In a recirculating ball guide, 6 mm balls leave the loaded groove, make a half turn and go back through a hole in the carriage. The outside of that turn is formed by an end cap. We need the piece that forms the inside.

The two straight ways are parallel, 12 mm apart between centres, and both end at the carriage's flat end face. The return hole is 6.4 mm across. The piece is trapped between this face and the cap, whose pocket will be shaped to suit it, so it needs no fixing of its own. It must come out of that pocket easily when the cap is removed. Balls pass at up to 0.25 m/s, greased, pushing only each other. There are four in each axis: 1,600 a year.

The inside of a half turn is half a spool, so that is the shape: half-round, 4 mm in radius and 9 long, with its flat on the carriage.

The groove is swept at 6 mm from the spool's axis, half the distance between the ways, and has the return hole's 6.4 mm bore. Balls therefore cross no step at that hole. At its throat 2.8 mm of material is left, and at the rim a 2 mm land on each side of the groove seats in the pocket.

The end faces lean slightly, so the piece is widest at its flat. That lets it leave both the mould, which parts at the flat, and the cap's pocket. Glass-filled PA6 suits a greased piece with light ball contact, and moulding gives the curved groove with no machining.

CAD program (build123d, mm):

```python
"""Turn guide. Half a spool about y; its flat, z = 0, lies on the block."""

import math
from build123d import *

TURN_R, TURN_BORE = 6, 6.4  # half turn of the guide balls, and their return hole
DRAFT = 0.6
GUIDE_R = 4
GUIDE_H = 9
LEAN = math.tan(math.radians(DRAFT))

end = GUIDE_H / 2 + LEAN * GUIDE_H
with BuildPart() as guide:
    with BuildSketch():
        Polygon((0, -end), (GUIDE_R, -GUIDE_H / 2), (GUIDE_R, GUIDE_H / 2), (0, end), align=None)
        with Locations((TURN_R, 0)):
            Circle(TURN_BORE / 2, mode=Mode.SUBTRACT)
    revolve(axis=Axis((0, 0, 0), (0, -1, 0)), revolution_arc=180)

result = guide.part
```
